This is the left side beam of a spraying drone; it joins two folding arms, tank and legs. Datum: the beam's middle, x forward, z up. It rises 6.8° to the front.

- Arm hinges outside, centred at z 35 (front) and −35 (rear): M6 at x ±223 (18 above and below), ±283 and ±307 (20 above and below); 8 mm pins at ±223 and ±313; 35 mm cable way at ±254.
- Cross members inside, 30 mm from the hinges' backs, share the outer four bolts. Each hinge's inner two screw into a backing bar on the beam's inner flank, 18 mm wide and 70 mm high.
- Along the beam: load cells on top at −50 and 190, M4 at ±22; their leads at −12 and 152. Below: legs, M6 at −320, −213, 218, 320; antenna, M8 at 185; 10 mm hose and the pump's 4 mm lead at −117.
- Arm clips outside, M4: x −157, z −25 and −9; x 157, z 9 and 25. Battery guide inside, M4: x −177, z −13 and 5.
- Each rotor lifts 625 N at x ±768.
- Wet; 500 a year.

The rail is a long straight beam with many holes, so I saw it from 6061-T6 box section, drill it in a jig and anodise it. No tool is needed for 500 a year.

The neighbours leave 30 mm of width. The backing bars set the height: at 70 mm they bear on the beam's top and floor, and don't dent its flank. With 2 mm walls this gives a stiff section that takes both hinge patterns on the slope. The length is 660 mm.

The worst bending section is the 20 mm hose hole in the floor, which leaves room for a grommet. There the moment is 625 N × 0.651 m = 407 N·m, on about 4,700 mm³: 87 MPa, well below the alloy's yield of about 276 MPa.

Hinge bolts would crush a hollow box. Their holes are therefore 12.1 mm in the outer wall, to admit spacer sleeves, and 6.6 mm in the inner wall, where the sleeves bear. The thin walls can't hold threads, so the M4 and M8 places and the legs' M6 ones are countersunk for blind rivet nuts.

CAD program (build123d, mm):

```python
"""Left rail, about its middle and drawn level: x runs along the beam, up its slope. FRAME_Z and GUIDE_SCREWS are heights above the ground."""

from collections import namedtuple
from math import atan, degrees
from build123d import *

SIDES = (1, -1)
PITCH = {3: 0.5, 4: 0.7, 5: 0.8, 6: 1}
CLEAR = {3: 3.4, 4: 4.5, 5: 5.5, 6: 6.6}
RIVET_NUTS = {4: (6, 8.5, 5), 6: (9, 11, 7), 8: (11, 13, 8)}  # with a small countersunk head: hole, length as set, length of thread
BOND = 0.05  # play on each side of a crush sleeve, which is bonded in
LEAD_IN = 0.4
FRAME_Z, LEVEL_STEP = 535, 35  # the front arms lie this much above the frame's middle, the rear arms below
PIVOT_X = 237
RAIL_W, RAIL_H, RAIL_WALL, RAIL_HALF, RAIL_Y = 30, 70, 2, 330, 168
CROSS_X = 295
SLOPE = degrees(atan(LEVEL_STEP / CROSS_X))
FRAME_BOLTS = [(i * 12, k * 20) for i in SIDES for k in SIDES]
INNER_BOLT_X = -14
INNER_BOLTS_Z = (18, -18)
SLEEVE_D, SHEAR_PIN, SHEAR_PINS = 12, (8, 16), [(INNER_BOLT_X, 0), (76, 0)]  # crush sleeves round the bolts, and spring pins that take the arm's pitching moment
WAY_X = 254
WAY_D = 35
HOSE_WAY_X, HOSE_WAY_D, CELL_WAYS, CELL_WAY_D = -117, 20, (-12, 152), 12  # in the rail's floor and top
CELL_X = (-50, 190)
CELL_SCREWS = 22
SOCKET_SCREWS = {1: (218, 320), -1: (-213, -320)}  # inner and outer, along the rail
WHIP_X = 185
CLIP_X = 157
CLIP_SCREWS = (-60, -44)
HINGE_BOLTS = [(CROSS_X - PIVOT_X + x, z) for x, z in FRAME_BOLTS] + [(INNER_BOLT_X, z) for z in INNER_BOLTS_Z]
PACK_X = -177
GUIDE_SCREWS = (522, 540)
Drilling = namedtuple("Drilling", "at along d depth thread pitch ream sink", defaults=(0, 0, False, 0))


def drill(holes):
    """Cuts the holes from the part being built; a thread stands at its major diameter for its length, and a reamed hole has a lead-in."""
    cutters = []
    for hole in holes:
        mouth, blind = Plane(hole.at, z_dir=hole.along), 0 < hole.thread < hole.depth
        cutters.append(Solid.make_cylinder(hole.d / 2, hole.thread if blind else hole.depth, mouth))
        if blind:
            cutters.append(Solid.make_cylinder((hole.d - (hole.pitch or PITCH[hole.d])) / 2, hole.depth, mouth))
        if hole.ream or hole.sink:
            rim = hole.sink / 2 or hole.d / 2 + LEAD_IN
            cutters.append(Solid.make_cone(rim, hole.d / 2 - LEAD_IN, rim - hole.d / 2 + LEAD_IN, mouth))
    if cutters:
        add(cutters, mode=Mode.SUBTRACT)


def for_rivet_nut(at, along, d, wall):
    hole = RIVET_NUTS[d][0]
    return Drilling(at, along, hole, wall, sink=hole + 1)


RAILS = [Pos(0, s * RAIL_Y, FRAME_Z) * Rot(0, -SLOPE, 0) for s in SIDES]


def point(frame, x=0, y=0, z=0):
    return (frame * Pos(x, y, z)).position


def rail_holes(side):
    """The holes of the left (1) or right (-1) rail, in its own coordinates."""
    def flank(x, z, face=1):
        return tuple(point(RAILS[0].inverse(), x, RAIL_Y, z) + Vector(0, face * side * RAIL_W / 2, 0)), (0, -face * side, 0)

    holes = []
    for end in SIDES:
        z = FRAME_Z + end * LEVEL_STEP
        holes += [Drilling(*flank(end * (PIVOT_X + x), z + dz, face), d, RAIL_WALL) for x, dz in HINGE_BOLTS for face, d in ((1, SLEEVE_D + 2 * BOND), (-1, CLEAR[6]))]
        holes += [Drilling(*flank(end * (PIVOT_X + x), z + dz), SHEAR_PIN[0], RAIL_WALL) for x, dz in SHEAR_PINS]
        holes += [Drilling(*flank(end * WAY_X, z), WAY_D, RAIL_W)]
        holes += [for_rivet_nut(*flank(-end * CLIP_X, z + end * dz), 4, RAIL_WALL) for dz in CLIP_SCREWS]
        holes += [for_rivet_nut((x, 0, -RAIL_H / 2), (0, 0, 1), 6, RAIL_WALL) for x in SOCKET_SCREWS[end]]
    holes += [for_rivet_nut(*flank(PACK_X, z, -1), 4, RAIL_WALL) for z in GUIDE_SCREWS]
    holes += [for_rivet_nut((x + i * CELL_SCREWS, 0, RAIL_H / 2), (0, 0, -1), 4, RAIL_WALL) for x in CELL_X for i in SIDES]
    holes += [Drilling((x, 0, RAIL_H / 2), (0, 0, -1), CELL_WAY_D, RAIL_WALL) for x in CELL_WAYS] + [Drilling((HOSE_WAY_X, 0, -RAIL_H / 2), (0, 0, 1), HOSE_WAY_D, RAIL_WALL)]
    return holes + [for_rivet_nut((WHIP_X, 0, -RAIL_H / 2), (0, 0, 1), 8, RAIL_WALL)]


side = 1

with BuildPart() as part:
    with BuildSketch(Plane.YZ):
        Rectangle(RAIL_W, RAIL_H)
        Rectangle(RAIL_W - 2 * RAIL_WALL, RAIL_H - 2 * RAIL_WALL, mode=Mode.SUBTRACT)
    extrude(amount=RAIL_HALF, both=True)
    drill(rail_holes(side))

result = part.part
```
